- Closes the service opening in the lid of a robot's cable box, and carries the encoders' backup battery on its underside, so both come out together.
- Datum: middle of the opening.
- Lid: opening 110 x 72 mm, M4 threads at (±62, ±42).
- Circuit board: 50 x 60 mm, on four M3 standoffs spaced 40 x 50 mm.
- Battery: AA size, 50 mm long, in a saddle clamp 41 mm wide overall, with two M4 screws 31 mm apart.
- Board and battery must pass through the opening.
- Indoors; people may lean on it. Opened with hand tools every few years.
- 300 a year.

Everything hangs from one flat plate, so sheet steel cut by laser does the job without a bend. At 140 x 100 mm it covers the opening by 15 mm at the ends and 14 mm at the sides, enough for the four 4.5 mm screw holes.

The board sits 24 mm to one side of the middle and the battery clamp 30 mm to the other. That leaves 6 mm between the board and the opening's edge, and almost 5 mm beside the clamp, so the set lifts out straight.

Standoffs and clamp screw into threads in the plate itself, which saves loose nuts on the hidden side. That sets the thickness: 4.76 mm gives an M4 screw a full diameter of thread. It is also stiff enough to lean on. Corners are rounded to 5 mm, and the plate is tumbled and painted after tapping.

The part in OpenSCAD (millimetres):

```openscad
// Battery plate.

$fn = 96;

eps = 0.01;

CLEARANCE = 4.5;  // M4, ISO 273

// From the middle of a saddle clamp to each of its screws.
function saddle_span(d) = d / 2 + (d > 20 ? 11 : 8);

THIN = 4.76;
SIZE = [140, 100];
CORNER = 5;
BATTERY_PLATE_SPOTS = [for (x = [-62, 62], y = [-42, 42]) [x, y]];
BOARD_X = -24;
BOARD_SPOTS = [for (x = [-20, 20], y = [-25, 25]) [BOARD_X + x, y]];
BATTERY_D = 15;
BATTERY_X = 30;
SADDLE_SPOTS = [for (side = [-1, 1]) [BATTERY_X + side * saddle_span(BATTERY_D), 0]];

module holes(d, spots) {
    for (spot = spots)
        translate([spot[0], spot[1], -eps])
            cylinder(d = d, h = THIN + 2 * eps);
}

difference() {
    linear_extrude(THIN)
        offset(r = CORNER)
            offset(delta = -CORNER)
                square(SIZE, center = true);
    holes(CLEARANCE, BATTERY_PLATE_SPOTS);
    holes(3, BOARD_SPOTS);
    holes(4, SADDLE_SPOTS);
}
```
